Cable bundles up to 14 mm thick cross open space inside a robot and need a support with its top 80 mm above a steel bar. The bar is 25 mm wide where the bundle runs along it and 30 mm where the bundle crosses it, and has an M4 thread in the middle of its top; the bundle passes over that thread, is tied down 26 mm farther on, and may be pulled with 10 N during service. The yearly need is 4,500.

The support has to step up and sideways from one screw, which a Z-shaped strip does in two bends. I cut it from 2 mm DC01, 16 mm wide, so that it stays inside the bar's width.

The foot is 24 mm long with a 4.5 mm hole, 15 mm from the upright's outer face. The top arm reaches 20 mm the other way, so the bundle lies along it and is tied close to its middle. The cable tie goes round the arm itself and needs no slot.

A pull of 10 N at the bundle's middle, up to 87 mm up, bends the strip with 0.87 N m. That is 82 MPa at the lower bend and 113 MPa beside the screw hole, which soft sheet steel bears. Both bends have an inside radius of 2 mm, equal to the thickness.

The model, in build123d:

```python
"""Cable stay. y points up from the bar's top; x = 0 is the upright's outer face, and the screw stands at x = -15."""

from build123d import *

CLEAR = {3: 3.4, 4: 4.5, 5: 5.5, 6: 6.6, 8: 9, 10: 11}
SHEET_T = 2
STAY_SECTION = [(-24, 0), (0, 0), (0, 78), (20, 78)]
STAY_SCREW = 15


def rod(diameter, z0, z1, points=((0, 0),), plane=Plane.XY, mode=Mode.ADD, taper=0):
    """Round bosses from z0 to z1, on the part being built."""
    with BuildSketch(plane.offset(z0)) as section:
        with Locations(*points):
            Circle(diameter / 2)
    extrude(section.sketch, amount=z1 - z0, taper=taper, mode=mode)


def drill(diameter, z0, z1, points=((0, 0),), plane=Plane.XY):
    rod(diameter, z0, z1, points, plane, Mode.SUBTRACT)


def rounded(points, radii):
    """A polygon with a radius at each corner."""
    with BuildSketch() as outline:
        turning = sum(a[0] * b[1] - b[0] * a[1] for a, b in zip(points, points[1:] + points[:1]))
        Polygon(*(points if turning > 0 else points[::-1]), align=None)
        for point, radius in zip(points, radii):
            if radius:
                fillet(outline.vertices().sort_by_distance((*point, 0))[0], radius)
    return outline.sketch


def folded(points, thickness, radius, z0, z1, plane=Plane.XY):
    """Bent sheet from z0 to z1: one face follows the points, and the metal lies to their left."""
    ways = [(Vector(b) - Vector(a)).normalized() for a, b in zip(points, points[1:])]
    other, near, far = [], [], []
    for point, a, b in zip(points, ways[:1] + ways, ways + ways[-1:]):
        mitre = Vector(-a.Y - b.Y, a.X + b.X) * (thickness / (1 + a.dot(b)))
        other.append((point[0] + mitre.X, point[1] + mitre.Y))
        turn = a.cross(b).Z
        near.append(0 if a is b else radius + thickness * (turn > 0))
        far.append(0 if a is b else radius + thickness * (turn < 0))
    extrude(plane.offset(z0) * rounded(points + other[::-1], near + far[::-1]), amount=z1 - z0, dir=plane.z_dir)


with BuildPart() as stay:
    folded(STAY_SECTION, SHEET_T, SHEET_T, -8, 8)
    drill(CLEAR[4], -SHEET_T, 0, [(-STAY_SCREW, 0)], Plane.XZ)

result = stay.part
```
